A strap pulls a battery 35 mm wide and 72 mm long up against the plastic belly of a small three-rotor aircraft, and this part keeps the battery from sliding. The belly's floor is 1.4 mm thick and 36 mm wide where the 20 mm strap goes round it. Screw recesses that must stay open limit the length to 35.2 mm. Ground clearance under the battery is only a few millimetres, so height matters. It works outdoors in sun and dust, and 100 are needed a year.

Smooth plastic on a smooth pack would slip, so a rubber face goes between them. EPDM grips and stands sun and weather.

The pad is 35 mm wide, like the pack. This also supports the thin floor to within 0.5 mm of its edges, where the strap pulls down; a narrow pad would leave the edges free to bend. It is 33 mm long. Rubber sheet is cut to about ±0.5 mm and the pad is laid by hand, so a length of 35 mm, with only 0.2 mm in all between the screw recesses, could lap over a recess by half a millimetre or so, and a screw on its way out would then catch and peel it. The 33 mm leave 1.1 mm at each end and still back the whole width of the strap, but for the rounded tips of two corners. At 1 mm thick it costs little ground clearance. The corners are rounded to 4 mm against peeling, and the pad is cut from self-adhesive sheet.

The model, in OpenSCAD:

```openscad
// Grip pad.

$fn = 96;

PACK_W = 35;
GRIP_W = PACK_W;
GRIP_L = 33;  // leaves 1.1 to the screw recesses at each end
GRIP_T = 1;
CORNER_R = 4;

module pad() {
    linear_extrude(GRIP_T)
        offset(r = CORNER_R)
            square([GRIP_W - 2 * CORNER_R, GRIP_L - 2 * CORNER_R], center = true);
}

pad();
```
